On each flank of a quadcopter, a front and a rear arm need a tie that stops them swinging and twisting. The arms are 18 mm wide and run from the body's centre at 42.4 degrees to either side of the cross axis. Each has a window through its side from 127 to 172 mm out, from 3.5 to at least 13 mm below its top face, and an M3 screw comes down through its top at 150 mm. The tie's top should be flush with the arms. A motor's 2 N m of torque puts about 13 N sideways on each end. The same piece should fit left and right, come off without removing an arm, and weigh little; 6,000 are needed a year for outdoor use.

The sideways load is only 13 N, so stiffness for little weight decides the shape. I rout the plate from 12 mm phenolic laminate and hollow it from below. The outer rim keeps the full 12 mm, the inner rim 7 mm, and the skin between them is 2.5 mm. Five windows through the outer rim and four slots in the skin take out more weight.

At each end a tenon 3.5 mm thick reaches under the arm's upper deck. A press nut in its 4.2 mm hole lets the M3 screw draw it up against that deck. The ends of both tenons are parallel to the cross axis, so the plate slides in and out sideways once two screws are gone. The plan is 46 mm wide at two lobes and 35 mm at the waist, and is the same fore and aft, so turning it end for end serves the other flank. Its outer edge runs out along the arms in a thin land.

The model, in build123d:

```python
"""Side plate. Ties a front arm to a rear arm, flush with their top faces and blended into their edges. It is hollowed underneath, and its deep outer rim has windows. Turned end for end, it serves the left side. The origin is the plate's middle, at its underside, 115 mm to the right of the body's centre; y points aft, and right and left are as seen looking aft. On an arm, u runs outward from the body's centre and v across."""

import math
from build123d import *

M3, M4 = 3, 4
PLAY = 0.3  # half of it at each arm's flank
ARM_ANGLE = 42.4
ARM_W = 18
DECK_T = 3.5  # an arm's upper deck, over its window; the tenons lie this far below the top face
SIDE_T, SIDE_EDGE_T, SIDE_SKIN_T = 12, 7, 2.5  # at the outer rim, at the inner rim and the ends, and between them
SIDE_RIM_W, SIDE_POCKET_R = 3, 5
SIDE_X = 115
SIDE_W, SIDE_WAIST_W = 46, 35
LOBE_PITCH, LOBE_L, WAIST_L = 80, 40, 22
LOBE_R = 9
SIDE_NECK_X, SIDE_NECK_Y, SIDE_NECK_R, SIDE_BLEND_R = 128, 79, 25, 20
SIDE_TIP_U, SIDE_TIP_W = 173, 1  # the blend into an arm ends in a land
SIDE_SLOT_L, SIDE_SLOT_W, SIDE_SLOT_PITCH = 35, 4.5, 31
RIM_WINDOWS = [(0, 30), (41, 34), (80, 28)]  # middle and length, fore and aft
RIM_WINDOW_H, RIM_WINDOW_X = 6, 9
BRACE_SCREW_U = 150
CROTCH_U, TENON_FROM_U, TENON_V, TENON_EDGE, TENON_R = 131, 140, 6.5, 5.5, 4  # under an arm's upper deck
PRESS_NUT_HOLE = {M3: 4.2, M4: 5.4}  # shanks of the press nuts


def turned(x, y, angle):
    a = math.radians(angle)
    return x * math.cos(a) - y * math.sin(a), x * math.sin(a) + y * math.cos(a)


def on_arm(u, v=0):
    """A point of the rear right arm, as x and y."""
    return turned(u, v, ARM_ANGLE)


def crossing(a, b, v):
    """Where the line through a and b crosses the line v beside the axis of the rear right arm."""
    from_v, to_v = (turned(*point, -ARM_ANGLE)[1] for point in (a, b))
    return tuple(p + (q - p) * (v - from_v) / (to_v - from_v) for p, q in zip(a, b))


def pair(x, y):
    return [(x, y), (-x, y)]


def fore_and_aft(x, y):
    return [(x, y), (x, -y)]


def mirrored_x(corners):
    return [(-x, y, r) for x, y, r in reversed(corners)]


def mirrored_y(corners):
    return [(x, -y, r) for x, y, r in reversed(corners)]


def outline(corners):
    """A closed outline through corners (x, y, radius), counter-clockwise."""
    with BuildSketch() as sketch:
        Polygon(*[(x, y) for x, y, _ in corners], align=None)
        for x, y, radius in corners:
            if radius:
                fillet(sketch.vertices().sort_by_distance((x, y, 0))[0], radius)
    return sketch.sketch


def level(height):
    return Plane.XY.offset(height)


def on_side(u, v, radius):
    """A corner at the rear right arm, from the middle of the side plate."""
    x, y = on_arm(u, v)
    return x - SIDE_X, y, radius


def side_flank(inset=0):
    """The rear half of a side plate's outer edge, from the waist over a lobe to the neck."""
    lobe_end = (LOBE_PITCH + LOBE_L) / 2
    corners = [(SIDE_WAIST_W / 2, WAIST_L / 2, LOBE_R), (SIDE_W / 2, lobe_end - LOBE_L, LOBE_R), (SIDE_W / 2, lobe_end, LOBE_R), (SIDE_NECK_X - SIDE_X, SIDE_NECK_Y, SIDE_NECK_R)]
    return [(x - inset, y, r) for x, y, r in corners]


def side_corner(x, v, radius):
    """A corner at x on a side plate, v beside the axis of the rear arm."""
    return x, crossing((SIDE_X + x, 0), (SIDE_X + x, 1), v)[1], radius


SEAM_V = -ARM_W / 2 - PLAY / 2
BRACE_SCREW = on_side(BRACE_SCREW_U, 0, 0)[:2]


def side_plan():
    """With a tenon at each end; their ends are parallel, so the plate slides in from the side."""
    tenon_end = [(0, BRACE_SCREW[1] + TENON_EDGE), (1, BRACE_SCREW[1] + TENON_EDGE)]
    tenon = [(x - SIDE_X, y, TENON_R) for x, y in (crossing(*tenon_end, v) for v in (SEAM_V, TENON_V))] + [on_side(TENON_FROM_U, TENON_V, TENON_R), on_side(CROTCH_U, SEAM_V, TENON_R)]
    tip = [side_corner(SIDE_NECK_X - SIDE_X, SEAM_V - SIDE_TIP_W, SIDE_BLEND_R), on_side(SIDE_TIP_U, SEAM_V - SIDE_TIP_W, 0), on_side(SIDE_TIP_U, SEAM_V, 0)]
    rear = side_flank() + tip + tenon + mirrored_x(side_flank()[:-1])
    return outline(rear + mirrored_y(rear))


def side_rebate():
    """Lowers the rear tenon under the arm's upper deck."""
    from_u, to_u = CROTCH_U - 3 * TENON_R, SIDE_TIP_U + 3 * TENON_R
    return outline([on_side(u, v, SIDE_POCKET_R) for u, v in ((from_u, SEAM_V), (to_u, SEAM_V), (to_u, ARM_W / 2), (from_u, ARM_W / 2))])


def side_relief():
    """All of the underside but the outer rim."""
    rim_x = SIDE_NECK_X - SIDE_X - SIDE_RIM_W
    end = side_corner(rim_x, ARM_W / 2, SIDE_POCKET_R)
    rear = side_flank(SIDE_RIM_W) + [end, (-SIDE_W / 2 - SIDE_POCKET_R, end[1], SIDE_POCKET_R)]
    return outline(rear + mirrored_y(rear))


def side_pocket():
    rim_x = SIDE_NECK_X - SIDE_X - SIDE_RIM_W
    inner = [(x + SIDE_RIM_W, y, r) for x, y, r in mirrored_x(side_flank()[:-1])]
    rear = side_flank(SIDE_RIM_W) + [side_corner(rim_x, SEAM_V - SIDE_RIM_W, SIDE_POCKET_R), on_side(CROTCH_U, SEAM_V - SIDE_RIM_W, LOBE_R)] + inner
    return outline(rear + mirrored_y(rear))


def side_slots():
    with BuildSketch() as slots:
        with GridLocations(SIDE_SLOT_PITCH, LOBE_PITCH, 2, 2):
            SlotOverall(SIDE_SLOT_L, SIDE_SLOT_W, rotation=90)
    return slots.sketch


def rim_windows():
    with BuildSketch(Plane.YZ.offset(RIM_WINDOW_X)) as windows:
        for y, length in RIM_WINDOWS:
            with Locations(*set(pair(y, SIDE_T / 2))):
                SlotOverall(length, RIM_WINDOW_H)
    return windows.sketch


with BuildPart() as plate:
    extrude(side_plan(), SIDE_T)
    extrude(side_slots(), SIDE_T, mode=Mode.SUBTRACT)
    extrude(side_relief(), SIDE_T - SIDE_EDGE_T, mode=Mode.SUBTRACT)
    extrude(side_pocket(), SIDE_T - SIDE_SKIN_T, mode=Mode.SUBTRACT)
    with BuildSketch(level(SIDE_T - DECK_T)):
        add(side_rebate())
        mirror(about=Plane.XZ)
    extrude(amount=DECK_T, dir=(0, 0, 1), mode=Mode.SUBTRACT)
    extrude(rim_windows(), SIDE_W, mode=Mode.SUBTRACT)
    with Locations(*fore_and_aft(*BRACE_SCREW)):
        Hole(PRESS_NUT_HOLE[M3] / 2)

result = plate.part
```
